- One of four struts between a drone's frame and its landing skids. It leans 18.5° from upright, sideways.
- Measured along the leg from the skid's axis:
  - lower socket, bore 25.1, floor at 12, mouth at 42; fixed from the outboard side at 30
  - cross brace at 215, in a clamp bored 25; a 6 mm steel sleeve passes fore and aft at 231
  - the leg's axis meets the level underside of a frame rail at 558
  - upper socket, bore 25, reaches 58 down from there; a 5 mm pull-out pin crosses it fore and aft, 46 below the rail; near its tip a sprung ball stands out 0.45 on the underside, and must pass through the leg
- The top must slip into its socket by hand and stand on the rail.
- Hard landing: 500 N straight up at the skid, and up to 67 N m fore and aft, since the feet lie beyond the legs. The brace holds the outward thrust.
- Outdoors, in spray and wash water.
- 2,400 a year.

Between skid and brace the lean gives the landing load a lever of 215 x sin 18.5° = 68 mm, so the leg bends with 34 N m. A 25 x 1.5 mm tube in 6061-T6 has a section modulus of 614 mm³ and bears 56 MPa. With 67 N m fore and aft, the section through the sleeve's hole bears 170 MPa, under the 240 at which 6061-T6 may yield. The hole's edge peaks at about three times the plain tube's 109 MPa, or 330, so a little metal there yields in the hardest landing. The ductile tube bears that now and then, since the rest of the section stays elastic.

The top is mitred at 18.5° so that it stands on the rail and the pin need not carry the landing. Its last 59 mm are turned to 24.9, which lets it slip into the 25 bore; the rest stays at 25 for the brace clamp.

The pin's hole is 5.8 wide and set 0.3 low, so the leg hangs on the pin with only 0.1 of play. The sleeve's 6.2 mm hole runs fore and aft, near the neutral axis of the sideways bending. A 4.1 mm hole through one wall takes the lower rivet. Anodising guards against the spray.

The model, in FreeCAD:

```python
"""Leg."""

import FreeCAD as App
import Part
from FreeCAD import Vector
from math import cos, radians, sin

X, Y, Z = Vector(1, 0, 0), Vector(0, 1, 0), Vector(0, 0, 1)
RIVET_HOLE_D = 4.1
ARM_Z = 574
RAIL_H = 46
RAIL_LO = ARM_Z - RAIL_H / 2
LEG_D = 25
LEG_SPLAY = 18.5
GEAR_WALL = 1.5
SKID_Z = 22
SKID_D = 20
BRACE_Z = 226
TEE_FLOOR = 2
TEE_SCREW = 30
TEE_RUN_SCREW = -15.5
TEE_SLEEVE_D = 6
LEG_SOCKET_L = 58
LEG_PIN_AT = 46
LEG_PIN_D = 5
LEG_PLAY, LEG_SEAT_L = 0.1, LEG_SOCKET_L + 1  # the leg's top is turned to slip into its socket by hand

LEG_WAY = Vector(0, -sin(radians(LEG_SPLAY)), cos(radians(LEG_SPLAY)))  # up a left leg
LEG_START = SKID_D / 2 + TEE_FLOOR
LEG_TOP = (RAIL_LO - SKID_Z) / LEG_WAY.z
BRACE_AT = (BRACE_Z - SKID_Z) / LEG_WAY.z


def pipe(d, wall, start, end):
    outer = Part.makeCylinder(d / 2, end - start, Z * start)
    bore = Part.makeCylinder(d / 2 - wall, end - start + 2, Z * (start - 1))
    return outer.cut(bore)


def wall_hole(on_axis, side, d, tube_d):
    """A hole through one wall of a tube."""
    return Part.makeCylinder(d / 2, tube_d, on_axis, side)


def cross_hole(z, d, tube_d):
    """A hole along x through both walls of a tube."""
    return Part.makeCylinder(d / 2, tube_d + 2, Vector(-tube_d / 2 - 1, 0, z), X)


LEG_HOLES = [wall_hole(Z * TEE_SCREW, Y, RIVET_HOLE_D, LEG_D),
             cross_hole(BRACE_AT - TEE_RUN_SCREW, TEE_SLEEVE_D + 0.2, LEG_D),
             cross_hole(LEG_TOP - LEG_PIN_AT - 0.3, LEG_PIN_D + 0.8, LEG_D)]  # the leg hangs on the pin with 0.1 of play; the pin's ball passes below
LEG_SEAT = pipe(2 * LEG_D, LEG_D - (LEG_D - LEG_PLAY) / 2, LEG_TOP - LEG_SEAT_L, LEG_TOP + 2 * LEG_D)

leg = pipe(LEG_D, GEAR_WALL, LEG_START, LEG_TOP + LEG_D)
leg = leg.cut(LEG_SEAT)

mitre = Part.makeBox(4 * LEG_D, 4 * LEG_D, 2 * LEG_D, Vector(-2 * LEG_D, -2 * LEG_D, 0))
mitre.Placement = App.Placement(Z * LEG_TOP, App.Rotation(X, -LEG_SPLAY))
leg = leg.cut(mitre)  # mitred to the rail

for hole in LEG_HOLES:
    leg = leg.cut(hole)

result = leg.removeSplitter()
Part.show(result)
```
